A robot joint needs a lid at its rear end, where fitters reach the circuit board. 300 a year, two per arm.

The housing is Ø116 outside with a Ø102 bore. Its rear face has four M3 threads on Ø108, and a gasket that closes to 0.4 mm lies between. Inside, the tallest plug comes to 2.5 mm below the housing's rear face, close to the bore's wall.

The joint swings near people and hoses, so nothing may stick out behind, screw heads included. Expect knocks, weld spatter and grinding dust; the joint is sealed to IP54. The lid should find its own centre when fitted.

Spatter and knocks rule out thin plastic, and 300 a year don't justify a tool for a plain disc, so it is turned from 6061 and painted.

The disc is Ø116, flush with the housing. Its rim is 2.5 mm thick, which is enough to sink the heads of M3 countersunk screws: the countersinks are 1.7 mm deep. The middle is relieved to 2 mm.

A ring on the inside, Ø101.4, centres the lid in the Ø102 bore with 0.3 mm all round. It is 2.5 mm deep. With 0.4 mm of gasket it enters the housing by 2.1 mm and ends 0.4 mm short of the tallest plug. Inside the ring the lid is hollow, so the plugs have more room there. The outer edge has a 0.4 mm chamfer.

The model, in FreeCAD:

```python
"""Large cover."""

import FreeCAD as App
import Part
from FreeCAD import Vector
from math import cos, radians, sin

od = 116
cover = 3
chamber = 102
cover_r = chamber / 2 + 3
THREADS = {3: (0.5, 3.4, 5.5, 6.72)}
Z = Vector(0, 0, 1)


def half_section(points):
    """(radius, z) corners of a turned piece."""
    corners = [Vector(x, 0, z) for x, z in points]
    return Part.Face(Part.makePolygon(corners + corners[:1]))


def polar(r, angle, z=0):
    return Vector(r * cos(radians(angle)), r * sin(radians(angle)), z)


def circle(r, count, start=0, z=0):
    return [polar(r, start + 360 * k / count, z) for k in range(count)]


def cover_section():
    """On its own face z = 0, looking up. The flat covers have a shallow spigot."""
    r, inside, top = od / 2, chamber / 2, cover - 0.5
    return half_section([
        (0, 0.5), (inside - 3, 0.5), (inside - 3, -2.5),
        (inside - 0.8, -2.5), (inside - 0.3, -2), (inside - 0.3, 0),
        (r, 0), (r, top - 0.4), (r - 0.4, top), (0, top),
    ])


result = cover_section().revolve(Vector(0, 0, 0), Z, 360)

# the screws of the flat covers
r = THREADS[3][1] / 2
sink = THREADS[3][3] + 0.1
for p in circle(cover_r, 4, 45, cover - 0.5):
    depth = cover - 0.5
    hole = Part.makeCylinder(r, depth + 1.6, p - Z * (depth + 0.8))
    countersink = Part.makeCone(r, sink / 2 + 1, sink / 2 - r + 1, p - Z * (sink / 2 - r))
    result = result.cut(hole).cut(countersink)

Part.show(result)
```
